Cables rise through a flat shelf at the back of a robot's turning head and need a closed hood. Datum: shelf top z = 0, turning axis x = y = 0, x forward, y left, in mm.

- The shelf spans x −82 to −221 and y −172 to +87. Nothing may reach more than 240 from the axis.
- Four pillars with M5 threads, 72 high, stand at (−97, 59), (−190, 73), (−193, −71) and (−130, −147).
- In front, a foam gasket squeezed to 4.2 lies on a seat that starts at x −77.8 and leans back 1.5°. It borders the sides and top of a window for motor plugs, y ±20, z 14 to 58.
- Cables also leave forward into a Ø28 hole at y −146, z 37, and to the left in a 14 mm sleeve at x −129, z 14.
- Users may hang a light bracket on it with M4 screws.
- Dust, coolant drips and knocks.
- 1,500 a year.

The shape curves in plan and needs a closed top, so folded sheet would mean welded corners. At 1,500 a year a gravity die in A356 pays.

The hood is 76 mm high with 4.5 mm walls. Its sides have 1.5° of draft, so the front face lies parallel to the gasket's seat and squeezes the foam evenly.

Three doors let the cables through: 40 wide and 58 high for the motor plugs, 30 by 54 toward the Ø28 hole, and 18 by 34 on the left. All run down to the open edge, so the die needs no slides for them. Their flanks lean 3.5°, because the die's halves shut there.

The gasket closes the first door, but the other two alone would let in dust and coolant round their cables: over the left sleeve the gap is 34 − 14 − 7 = 13 mm. So each of these two doors gets a glued-in plug of closed-cell nitrile foam, 15 thick and flush outside, cut 2 mm oversize all round, so that it presses on the shelf too. A slit alone would gape over and under a 14 mm sleeve. The plug therefore has a hole of its cables' own size at their height, which the squeeze closes on them, and a slit from there down, so that the hood can be lowered over the cables.

Over each pillar the roof is spot-faced on both sides. That leaves 76 − 1.5 − 72 = 2.5 mm of metal, clamped between screw head and pillar. Two M4 threads, 37 mm apart, go through the wall at the right rear for a bracket.

CAD program (FreeCAD, mm):

```python
"""Rear hood. The shelf's top lies at z = 186 here, not at 0."""

import math
import FreeCAD as App
import Part
from FreeCAD import Vector

DRAFT = 1.5
SHUT_OFF = 3.5  # the lean of faces on which the halves of a mould or die close
CLEAR = {5: 5.5}
SINK = {5: 10}
DECK_TOP = 186
HOOD_FRONT, HOOD_TOP = -82, 262


def side(y):
    """The sketch plane (x, z) at y; it faces right."""
    return App.Placement(Vector(0, y, 0), App.Rotation(Vector(1, 0, 0), Vector(0, 0, 1), Vector(0, -1, 0)))


def across(x):
    """The sketch plane (y, z) at x; it faces forward."""
    return App.Placement(Vector(x, 0, 0), App.Rotation(Vector(0, 1, 0), Vector(0, 0, 1), Vector(1, 0, 0)))


def rounded(corners):
    """The circles that round a convex polygon's corners (u, v, radius), given anticlockwise."""
    circles = []
    for k, (u, v, r) in enumerate(corners):
        here = Vector(u, v, 0)
        back, on = ((Vector(corners[i][0], corners[i][1], 0) - here).normalize() for i in (k - 1, (k + 1) % len(corners)))
        centre = here + (back + on).normalize() * (r / math.sin(back.getAngle(on) / 2))
        circles.append((centre.x, centre.y, r))
    return circles


def outline(circles, z=0, inset=0):
    """The wire of a band that is drawn anticlockwise round circles (u, v, radius)."""
    circles = [(Vector(u, v, z), r - inset) for u, v, r in circles]
    runs = []
    for (a, ra), (b, rb) in zip(circles, circles[1:] + circles[:1]):
        along = b - a
        angle = math.atan2(along.y, along.x) - math.acos((ra - rb) / along.Length)
        out = Vector(math.cos(angle), math.sin(angle), 0)
        runs.append((a + out * ra, b + out * rb, out))
    edges = []
    for k, (start, end, out) in enumerate(runs):
        after, _, next_out = runs[(k + 1) % len(runs)]
        centre, r = circles[(k + 1) % len(circles)]
        middle = centre + (out + next_out).normalize() * r
        edges += [Part.LineSegment(start, end).toShape(), Part.Arc(end, middle, after).toShape()]
    return Part.Wire(edges)


def prism(plane, circles, height):
    body = Part.Face(outline(circles)).extrude(Vector(0, 0, height))
    return body.transformed(plane.toMatrix())


def drafted(z, circles, height, edge, inset=0):
    """A cast boss or pocket that narrows upward from z, with its far edge rounded."""
    far = z + height
    far_inset = inset + height * math.tan(math.radians(DRAFT))
    boss = Part.makeLoft([outline(circles, z, inset), outline(circles, far, far_inset)], True, True)
    return boss.makeFillet(edge, [e for e in boss.Edges if e.CenterOfMass.z > far - 0.01])


HOOD_PLAN = rounded([(HOOD_FRONT, 72, 14), (-204, 90, 22), (-228, 0, 200), (-207, -84, 90), (-140, -162, 60), (HOOD_FRONT, -176, 14)])
HOOD_SCREWS = [(-97, 59), (-190, 73), (-193, -71), (-130, -147)]
HOOD_HEIGHT = HOOD_TOP - DECK_TOP
HOOD_SPOT = 1.5  # spot faces under its screws
HOOD_PILLAR = 72  # under each screw
HOOD_CORNER = HOOD_PLAN[4]
HOOD_SIDE_SCREWS = (10, 47)  # blank the threads for a user's bracket


def rear_hood_skin():
    return drafted(DECK_TOP, HOOD_PLAN, HOOD_HEIGHT, edge=7)


def hood_door(middle, half, high, corner):
    low, top = DECK_TOP - 6, DECK_TOP + high
    foot = half + (top - low) * math.tan(math.radians(SHUT_OFF))
    return rounded([(middle - foot, low, 1), (middle + foot, low, 1), (middle + half, top, corner), (middle - half, top, corner)])


def rear_hood_room():
    """The doors run on through the wall. Slit foam plugs, glued in, close the two for cables."""
    doors = []
    for y, half, high in ((0, 20, 58), (-144, 15, 54)):  # for the motor plugs, and toward the 28 mm hole
        doors.append(prism(across(HOOD_FRONT - 20), hood_door(y, half, high, 10), 26))
    doors.append(prism(side(95), hood_door(-129, 9, 34, 8), 30))  # for the sleeve on the left
    room = drafted(DECK_TOP, HOOD_PLAN, HOOD_HEIGHT - 4.5, edge=3, inset=4.5)
    return room.multiFuse(doors).removeSplitter()


def hood_holes():
    down = Vector(0, 0, -1)
    tools = []
    for x, y in HOOD_SCREWS:
        top = Vector(x, y, HOOD_TOP)
        tools.append(Part.makeCylinder(SINK[5] / 2, HOOD_SPOT, top, down))
        tools.append(Part.makeCylinder(CLEAR[5] / 2, 5, top, down))
        tools.append(Part.makeCylinder(SINK[5] / 2, 1, Vector(x, y, DECK_TOP + HOOD_PILLAR - 1)))
    u, v, r = HOOD_CORNER
    wall = App.Placement(Vector(u, v, DECK_TOP), App.Rotation(Vector(0, 0, 1), 232))
    wall = wall * App.Placement(Vector(r, 0, 0), App.Rotation(Vector(0, 1, 0), -DRAFT))
    for z in HOOD_SIDE_SCREWS:
        thread = Part.makeCylinder(4 / 2, 5, Vector(0, 0, z), Vector(-1, 0, 0))
        tools.append(thread.transformed(wall.toMatrix()))
    return tools


hood = rear_hood_skin().cut(rear_hood_room())
for hole in hood_holes():
    hood = hood.cut(hole)

result = hood.removeSplitter()
Part.show(result)
```
